- This cover closes the underside of a wheel-drive bay on a robot that drives through wet concrete. It comes off for service.
- Datum: the mid-plane and the front row of screws.
- Eight M5 screws from below, in two rows 191 mm apart, at 60 and 290 mm either side of the mid-plane.
- Faces to seal against: at the front, a flat from 27 mm ahead of the datum row to 15 mm behind it; at the rear, a flat from 164 to 206 mm behind it; at the sides, the edges of 8 mm plates whose outer faces are 690 mm apart.
- Beside the cover: a wheel drive's round flange, 176 mm across, lies against the outer face of each side plate. It is centred 85 mm behind the datum row and reaches 8 mm below the plate's edge.
- A 3 mm foam seal lies between, squeezed to 2 mm.
- Water that gets in must leave through a one-way valve. It snaps into a 12 mm hole and grips 2 mm sheet.
- Load: its own weight, splashes and the seal's pressure.
- 200 a year.

Nothing rests on this cover, so it only has to stay flat against its seal, keep slurry out and be easy to handle from below. A flat sheet of 5052 aluminium is easy to handle: at 686 × 233 × 2 mm it weighs about 0.9 kg, a third of the same sheet in steel. The drain valve grips 2 mm, which settles the thickness.

Alone, the sheet doesn't stay flat. Soft EPDM foam squeezed by a third presses with about 0.035 N/mm², or 1.5 N on each millimetre of a 42 mm strip. Between screws 230 mm apart, a steady push of that size would bow a strip half as wide as the cover's 233 mm by about 5 mm, more than the 1 mm of squeeze, so the seal could leak there. So an aluminium angle of 20 × 20 × 3 mm, 680 mm long, runs under each row, on the same screws. It cuts the bow to about 0.1 mm. Its hanging leg lies 12 mm ahead of the screws, near the middle of the foam, so the foam's push hardly twists it. The two angles bring the cover to about 1.3 kg.

The screws are M5 x 12: 3 mm of angle, 2 mm of sheet and 2 mm of foam leave 5 mm for the thread. The angles are also glued to the sheet with epoxy, which keeps slurry out of the joint and lets the cover come off in one piece.

At the front and the rear the outline follows the outer limits of the sealing faces, so the foam is backed over its whole width. At the sides this would leave no clearance to the wheel drives' flanges, which are 690 mm apart and reach down past the cover. So the cover is 686 mm wide: that leaves 2 mm on each side and still backs 6 of the 8 mm of foam there. The corners are rounded to 6 mm.

The eight holes are 5.5 mm, which gives an M5 screw 0.25 mm of play each way. The two rows of threads sit at opposite ends of a welded frame, which can stray by 1 mm, so they must be drilled and tapped after welding, through a jig with this cover's hole pattern. The 12 mm drain hole lies on the mid-plane, 85 mm behind the front row and clear of the seal.

Laser cutting makes the whole sheet in one pass, with no bend. The angles are sawn to length, glued on and drilled through the sheet's holes. Wet concrete attacks bare aluminium, so the daily hosing must reach it.

The model, in CadQuery, with the two angles in place:

```python
"""Bay pan.

x = 0 is the mid-plane; the front row of screws lies at y = 355, and +y runs to the rear. The seal lies on the top face, z = 2; the angles hang below z = 0.
"""

import cadquery as cq

THIN = 2
CHASSIS_T = 4
CLEAR = {3: 3.4, 4: 4.5, 5: 5.5, 6: 6.6, 8: 9, 10: 11, 12: 13.5}  # clearance holes
BOX_X = 345
PAN_X = BOX_X - 2  # clear of the wheel drives' flanges
TAIL_Y = 515
GEAR_BAY_Y = 320
BAY_FLANGE = 50
PAN_HOLE = 35
PAN_SCREW_X = (-290, -60, 60, 290)
REAR_BAY_Y = TAIL_Y - CHASSIS_T
DRAIN_HOLE = 12
DRAINS_Y = (-225, 440)
ANGLE, ANGLE_T, ANGLE_L, ANGLE_LEAD = 20, 3, 680, 12  # the hanging leg lies 12 ahead of its screws

PAN_SCREWS = [(x, y + PAN_HOLE) for y in (GEAR_BAY_Y, REAR_BAY_Y) for x in PAN_SCREW_X]
PAN_FRONT, PAN_REAR = GEAR_BAY_Y + 2 * CHASSIS_T, REAR_BAY_Y + BAY_FLANGE

plate = (
    cq.Workplane("XY")
    .center(0, (PAN_FRONT + PAN_REAR) / 2)
    .rect(2 * PAN_X, PAN_REAR - PAN_FRONT)
    .extrude(THIN)
    .edges("|Z")
    .fillet(6)
)

for y in (GEAR_BAY_Y, REAR_BAY_Y):  # an angle, glued on under each row of screws, keeps the sheet flat
    heel = y + PAN_HOLE - ANGLE_LEAD
    section = [(heel, 0), (heel, -ANGLE), (heel + ANGLE_T, -ANGLE), (heel + ANGLE_T, -ANGLE_T), (heel + ANGLE, -ANGLE_T), (heel + ANGLE, 0)]
    plate = plate.union(cq.Workplane("YZ").polyline(section).close().extrude(ANGLE_L / 2, both=True))

top = cq.Workplane("XY", origin=(0, 0, THIN))
plate = plate.copyWorkplane(top).pushPoints([(0, DRAINS_Y[1])]).hole(DRAIN_HOLE)
plate = plate.copyWorkplane(top).pushPoints(PAN_SCREWS).hole(CLEAR[5])

result = plate
```
